At up to 25,000 rpm this part drives an HSK-C32 tool and carries the motor's rotor. Measured from the tool face it takes a hand-turned ring of 37.5 mm bore up to 10.2 mm, a seal ring of 38 mm bore ending at 27.5, an M40 x 1 nut to 36.5, two 40 mm bearings with spacer to 68.5, a rotor pack of 28 mm bore from 84.5 to 182.5, a 20 mm bearing from 200.5 to 212.5 and a 14 mm wide M20 x 1 nut. A 16.6 mm clamp cartridge with a 14 mm tail reaches 37.3 mm deep; its 3 mm key enters sideways at 5 mm, in the plane of the drive keys, its two M6 screws at 24 mm, and the hand-turned ring's 2 mm stop pin (at 6 mm) and sprung 2.5 mm ball (at 7.6 mm) lie 90 degrees either side; 300 N act at the tool face, and 200 are made yearly.

The taper and drive keys need a hard skin over a tough core, so the shaft is 16MnCr5, turned, milled, case-hardened and ground. Diameters fall both ways from a 46 mm collar. Front bearings slide on over the nose, and rotor and rear bearing come from the other end.

The bearing journals are 0.01 mm over size and the rotor seat is 28.04 mm for a shrink fit. The seal ring's 38.02 mm seat starts 17 mm from the tool face, just behind the 16.5 mm deep socket, so its grip doesn't squeeze the taper.

Bending is mild. At the 27.4 mm grinding relief before the rotor, 300 N gives about 12.5 N m / 2,020 mm³ = 6 MPa. The two drive keys are left standing in the socket, the higher one under the 4 mm key hole. Two 4 mm holes in the 34 mm neck take a hook spanner.

The model, in build123d:

```python
"""Shaft. z runs from the nose toward the rear; the tool face lies at z = -10.5, so a depth from it is z + 10.5."""

from collections import namedtuple
from math import radians, sqrt, tan
from build123d import *

Thread = namedtuple("Thread", "d pitch core clearance")
M6 = Thread(6, 1, 5, 6.6)
drill_point, jig_drill_point = 140, 118
lead_in = 0.5
edge_break = 0.3
shrink_fit = 0.04
labyrinth_fit = 0.02  # full speed takes 0.008 of it
bearing_fit = 0.01  # k5
pin_d = 2
stack_front, stack_rear = 88, 158
rotor_bore = 28
cage_ring = 8
support_w = 6
rotor_shoulder = stack_front - cage_ring - support_w
rotor_seat_end = stack_rear + cage_ring + support_w
Bearing = namedtuple("Bearing", "bore d w inner outer balls")
front_bearing = Bearing(40, 62, 12, 47, 55.3, 19)  # 71908, a pair back to back
rear_bearing = Bearing(20, 42, 12, 27, 35.3, 12)  # 7004
first_bearing_z, spacer_w, rear_bearing_z = 26, 8, 190
spacer_z = first_bearing_z + front_bearing.w
second_bearing_z = spacer_z + spacer_w
collar_z = second_bearing_z + front_bearing.w
inner_abutment_d = 46
tool_face, nose_d, ring_play = -10.5, 37.5, 0.1
labyrinth_seat_d, collar_w, neck_d, rear_shoulder_d, shaft_end = 38, 4, 34, 25, 216.5
hold_z, hold_d, hold_depth = 70, 4, 4  # holes for the hook spanner that holds the shaft
relief_w = 2
relief_depth = 0.8
relief_overlap = 0.3
seat_ramp = 1
ring_seat_z = 6.5  # the seal ring grips only behind the socket, and leaves the taper true
undercut_w, undercut_depth = 1.6, 0.3  # grinding reliefs
Nut = namedtuple("Nut", "thread d w pin_circle_d pin_d pin_angles trim_angles")
front_nut = Nut(front_bearing.bore, 52, 9, 46, 3, (45, 135, 225, 315), ())
rear_nut = Nut(rear_bearing.bore, 32, 14, 26, 3, (90, 270), (45, 135, 225, 315))
front_nut_z = first_bearing_z - front_nut.w
rear_nut_z = rear_bearing_z + rear_bearing.w
gauge_d, gauge_depth, taper, taper_depth = 24, 3.2, 0.1, 8.8
socket_depth, socket_relief_d, socket_bore = 16.5, 23.8, 17
drive_key_w, drive_key_depths, drive_key_fillet, key_root_d = 6.8, (11.4, 13.4), 1.5, 23.28
socket_pocket_d, pocket_fillet = 25.5, 3  # an undercut that clears the shank's end
mouth_d = gauge_d + taper * gauge_depth
socket_floor = tool_face + socket_depth
clamp_z, key_hole_d = tool_face + 5, 4
tail_d, tail_floor = 14, 28
fixing_z = 13.5
key_hole_angle = 90
detent_z = -2.9
detent_bore_d, detent_floor_r = 2.6, 13.6
stop_angle = 180
stop_z = -4.5


def groove(d, root, z0, z1):
    """Corners of a square groove in the diameter d, from z0 to z1."""
    return [(d, z0), (root, z0), (root, z1), (d, z1)]


def contour(profile):
    """(radius, z) points of a closed profile whose corners are (diameter, z) or (diameter, z, chamfer)."""
    corners = [Vector(corner[0] / 2, corner[1]) for corner in profile]
    points = []
    for k, (here, (_, _, *bevel)) in enumerate(zip(corners, profile)):
        neighbours = corners[k - 1], corners[(k + 1) % len(corners)]
        points += [here + (other - here).normalized() * bevel[0] for other in neighbours] if any(bevel) else [here]
    return [(p.X, p.Y) for p in points]


def half_section(profile):
    with BuildSketch(Plane.XZ) as sketch:
        Polygon(*contour(profile), align=None)
    return sketch.sketch


def turned(profile):
    with BuildPart() as piece:
        revolve(half_section(profile), Axis.Z)
    return piece.part


def point_length(d, angle=drill_point):
    return d / 2 / tan(radians(angle / 2))


def drilled(d, depth, angle=drill_point):
    """The room of a blind drilled hole, from z = 0 down."""
    return turned([(0, 0), (0, -depth - point_length(d, angle)), (d, -depth), (d, 0)])


def radial(angle, z, r=0):
    """A place at radius r whose own z points away from the shaft."""
    return Rot(0, 0, angle) * Pos(r, 0, z) * Rot(0, 90, 0)


def key_corner(radius, d):
    """Centre of a round that touches both a drive key's flank and the diameter d."""
    x = drive_key_w / 2 + radius
    return x, sqrt((d / 2 - radius) ** 2 - x**2)


ON_FLOOR = (Align.CENTER, Align.CENTER, Align.MIN)
front_journal_d, rear_journal_d = front_bearing.bore + bearing_fit, rear_bearing.bore + bearing_fit
rotor_seat_d, ring_seat_d, nose_journal_d = rotor_bore + shrink_fit, labyrinth_seat_d + labyrinth_fit, nose_d - ring_play
shaft_profile = [
    (mouth_d, tool_face, edge_break), (nose_journal_d, tool_face, edge_break), (nose_journal_d, ring_seat_z - seat_ramp), (ring_seat_d, ring_seat_z),
    (ring_seat_d, front_nut_z), (front_nut.thread, front_nut_z + seat_ramp),
    (front_nut.thread, first_bearing_z - relief_w), (front_nut.thread - 2 * relief_depth, first_bearing_z - relief_w),
    (front_nut.thread - 2 * relief_depth, first_bearing_z + relief_overlap), (front_journal_d, first_bearing_z + relief_overlap),
    *groove(front_journal_d, front_bearing.bore - 2 * undercut_depth, collar_z - undercut_w, collar_z)[:3],
    (inner_abutment_d, collar_z, edge_break), (inner_abutment_d, collar_z + collar_w), (neck_d, collar_z + 2 * collar_w), (neck_d, rotor_shoulder, edge_break),
    *groove(rotor_seat_d, rotor_bore - 2 * undercut_depth, rotor_shoulder, rotor_shoulder + undercut_w)[1:],
    (rotor_seat_d, rotor_seat_end), (rear_shoulder_d, rotor_seat_end + 2.5), (rear_shoulder_d, rear_bearing_z, edge_break),
    *groove(rear_journal_d, rear_bearing.bore - 2 * undercut_depth, rear_bearing_z, rear_bearing_z + undercut_w)[1:],
    (rear_journal_d, rear_nut_z - relief_overlap), (rear_nut.thread - 2 * relief_depth, rear_nut_z - relief_overlap),
    (rear_nut.thread - 2 * relief_depth, rear_nut_z + relief_w), (rear_nut.thread, rear_nut_z + relief_w),
    (rear_nut.thread, shaft_end, relief_depth), (0, shaft_end),
    (0, tail_floor), (tail_d, tail_floor), (tail_d, socket_floor, lead_in), (socket_bore, socket_floor),
    (socket_bore, tool_face + drive_key_depths[0]), (socket_relief_d, tool_face + drive_key_depths[0]),
    (socket_relief_d, tool_face + taper_depth), (mouth_d - taper * taper_depth, tool_face + taper_depth),
]

with BuildPart() as shaft:
    revolve(half_section(shaft_profile), Axis.Z)

    # Two drive keys of unequal height are left standing in the socket, the high one under the key hole
    key_top = Plane.XY.offset(tool_face + drive_key_depths[0])
    with BuildSketch(key_top) as pockets:
        Circle(socket_pocket_d / 2)
        Rectangle(drive_key_w, nose_d, mode=Mode.SUBTRACT)
        fillet([v for v in pockets.vertices() if abs(v.X) < drive_key_w], pocket_fillet)
        x, y = key_corner(drive_key_fillet, key_root_d)
        with Locations((x, 0), (-x, 0)):
            SlotCenterToCenter(2 * y, 2 * drive_key_fillet, rotation=90)
    extrude(amount=socket_depth - drive_key_depths[0], mode=Mode.SUBTRACT)
    with BuildSketch(key_top):
        Circle(socket_relief_d / 2)
        Rectangle(nose_d, nose_d, align=(Align.CENTER, Align.MAX), mode=Mode.INTERSECT)
    extrude(amount=drive_key_depths[1] - drive_key_depths[0], mode=Mode.SUBTRACT)

    for angle, z, d in ((key_hole_angle, clamp_z, key_hole_d), (stop_angle, stop_z, pin_d)):
        with Locations(radial(angle, z)):
            Cylinder(d / 2, nose_d, align=ON_FLOOR, mode=Mode.SUBTRACT)
    with Locations(radial(key_hole_angle, fixing_z)):
        Cylinder(M6.d / 2, 2 * nose_d, mode=Mode.SUBTRACT)
    with Locations(radial(0, detent_z, nose_d / 2)):
        add(drilled(detent_bore_d, nose_d / 2 - detent_floor_r, jig_drill_point), mode=Mode.SUBTRACT)
    with Locations(radial(0, hold_z, neck_d / 2), radial(180, hold_z, neck_d / 2)):
        add(drilled(hold_d, hold_depth, jig_drill_point), mode=Mode.SUBTRACT)

result = shaft.part
```
